- Keeps a toy's battery pushed back against its door, whatever the cell's length, so that it doesn't shift in flight.
- It sits between the bay's front wall and the cell. That gap is 4.6 mm with a 42 mm cell, and runs from 3.6 to 5.6 mm as cells vary from 43 to 41 mm.
- Bay floor to the frame above: 14.3 mm. The cell's end face is 8 mm high and starts at the floor.
- Two upright cheeks on the front wall, 4.0 mm apart at their tops, reach about 2.5 mm toward the cell; the pad is held between them.
- The push should be gentle, a newton or two, since the door's catch and a soft pouch cell take it.
- Cells are changed after each flight of 7 minutes.
- Quantity: 200,000 a year.

A spring would need a plate to spare the pouch. A block of soft sponge, die cut, does the job alone.

The 6 mm depth follows from the spread of cells. The shortest one still squeezes it by 0.4 mm, the usual one by 1.4 mm, about a quarter, and the longest by 2.4 mm. I estimate 1.5 N at a quarter; the foam grade is to be tested for that.

It must stay put while cells come and go, without glue. At 5 mm wide it is pinched by 1 mm between the cheeks, and at 14.5 mm tall it is also held lightly between floor and frame, which are 14.3 mm apart. The corners of the 5 x 14.5 mm outline have a 1 mm radius.

The model, in CadQuery:

```python
"""Battery pad. Soft sponge that stands between the bay's floor and the frame above, and keeps the cell against the door.

Drawn lying down: x runs across the bay, y up, and z from the front wall toward the cell.
"""

import cadquery as cq

PAD_SIZE, PAD_CORNER = (5, 14.5, 6), 1  # the end pad, squeezed by a quarter between front wall and cell, presses with about 1.5 N


def foam_pad(length, width, thickness):
    return (
        cq.Workplane("XY")
        .rect(length, width)
        .extrude(thickness)
        .edges("|Z")
        .fillet(PAD_CORNER)
    )


result = foam_pad(*PAD_SIZE)
```
